- Gear in the 12-to-1 drive between a clock's minute and hour hands.
- A 15-tooth pinion, module 0.3, 20° pressure angle, profile shift +0.3, turns once an hour. This wheel must turn once in three hours.
- Shaft centres are 9 mm apart.
- The wheel is pressed on the end of a second pinion: a seat 2.53 mm in diameter and 1 mm long, up to a toothed shoulder 4.4 mm across.
- Room along the axis: 1.7 mm, between the movement's front plate and the hour wheel.
- Torque is only what moves the hour hand, in both directions when the hands are set.
- Dry indoor air, no regular oiling; 10,000 a year.

Three times 15 is 45 teeth, and (15 + 45) × 0.3/2 gives the 9 mm centres. The pinion's teeth are shifted out by 0.3 module, so these are shifted in by the same amount, which keeps the centres and gives a tip diameter of 13.9 mm. The teeth are thinned by 0.07 mm, so that small errors in the centres don't bind the gears.

The blank is 1 mm brass C260 strip, as thick as the seat is long, and it leaves room on both sides. It is blanked, reamed to 2.5 mm for a 0.03 mm press fit, and hobbed.

I leave the web solid. At one turn in three hours its mass costs no effort, and spoke windows would only complicate the die.

The part in FreeCAD (millimetres):

```python
"""Minute wheel."""

from math import acos, cos, degrees, pi, radians, sin, tan

import FreeCAD as App
import Part
from FreeCAD import Vector

WHEEL_T = 1
SHIFT = 0.3
CANNON = (0.3, 15, 45)
BACKLASH = (0.02, 0.07)  # off the pinion's and the wheel's teeth
CANNON_SEAT = 2.5


def polar(r, angle):
    return Vector(r * cos(radians(angle)), r * sin(radians(angle)), 0)


def tip_d(mesh):
    return mesh[0] * (mesh[2] + 2 - 2 * SHIFT)


def toothed(mesh):
    """Involute teeth of 20 degrees, one of them on +x; wheels are shifted in."""
    module, teeth, shift = mesh[0], mesh[2], -SHIFT
    pitch, tip, alpha = module * teeth / 2, tip_d(mesh) / 2, radians(20)
    base, root = pitch * cos(alpha), tip - 2.25 * module
    thick = module * (pi / 2 + 2 * shift * tan(alpha)) - BACKLASH[1]
    radii = (base, (base + tip) / 2, tip)
    half = [degrees(thick / 2 / pitch + tan(alpha) - alpha - tan(acos(base / r)) + acos(base / r)) for r in radii]

    edges = []
    start = polar(root, half[0] - 360 / teeth)
    for k in range(teeth):
        a = 360 * k / teeth
        root_1, root_2 = polar(root, a - half[0]), polar(root, a + half[0])
        base_1, base_2 = polar(base, a - half[0]), polar(base, a + half[0])
        mid_1, mid_2 = polar(radii[1], a - half[1]), polar(radii[1], a + half[1])
        tip_1, tip_2 = polar(tip, a - half[2]), polar(tip, a + half[2])
        edges += [
            Part.LineSegment(start, root_1).toShape(),
            Part.LineSegment(root_1, base_1).toShape(),
            Part.Arc(base_1, mid_1, tip_1).toShape(),
            Part.LineSegment(tip_1, tip_2).toShape(),
            Part.Arc(tip_2, mid_2, base_2).toShape(),
            Part.LineSegment(base_2, root_2).toShape(),
        ]
        start = root_2
    return Part.Face(Part.Wire(edges))


mesh = CANNON
bore = CANNON_SEAT

wheel = toothed(mesh).extrude(Vector(0, 0, WHEEL_T))
result = wheel.cut(Part.makeCylinder(bore / 2, WHEEL_T))
Part.show(result)
```
